A power strip hangs from two keyholes in a rack tray, and this part is what hooks into each. The keyhole takes a 12 mm head on a 6.3 mm neck, with 2.5 mm under the head for the tray's sheet. On the strip's side, the part sits in a round dimple, 1.5 mm deep and 16 mm across at its floor, with an M4 thread at its centre. The strip's back must rest on the tray. A hard pull on the supply cord loads one of the two with about 170 N, straight out of the tray. Nothing may project behind the head. At two per strip, 6,000 are needed a year.

The keyhole fixes head and neck, so what remains is the seat and the fixing. A 12 mm foot, 1.5 mm thick, fills the dimple's depth. It spreads the clamping force and leaves exactly the 2.5 mm neck outside the strip's back.

An M4 countersunk screw goes in from the head side. Its 9 mm countersink sinks the screw's head flush, and the 4.5 mm bore leaves a neck wall of 0.9 mm. That ring takes the screw's clamping force and the strip's weight. The 170 N runs through the screw, where it adds 170 / 8.8 = 19 MPa on the M4 thread's stress area.

All features are round about one axis, so the part is turned from bar in one chucking, in free-cutting steel 11SMnPb30, and zinc plated against wear and rust. Chamfers of 0.3 mm on the head help it find the keyhole.

CAD program (CadQuery, mm):

```python
"""Mounting button. Head on z = 0."""

import cadquery as cq

BUTTON_D, BUTTON_HEAD, BUTTON_NECK, BUTTON_H = 12, 2.5, 6.3, 5  # for the keyholes of a tool-less 0U PDU tray
BUTTON_HOLE = 4.5
BUTTON_SINK = 9
BUTTON_CHAMFER = 0.3
DIMPLE_H = 1.5

button = (
    cq.Workplane("XY")
    .circle(BUTTON_D / 2)
    .extrude(BUTTON_HEAD)
    .edges("%CIRCLE")
    .chamfer(BUTTON_CHAMFER)
    .faces(">Z")
    .workplane()
    .circle(BUTTON_NECK / 2)
    .extrude(BUTTON_H - BUTTON_HEAD)
    .faces(">Z")
    .workplane()
    .circle(BUTTON_D / 2)
    .extrude(DIMPLE_H)
    .faces("<Z")
    .workplane()
    .cskHole(BUTTON_HOLE, BUTTON_SINK, 90)
)

result = button
```
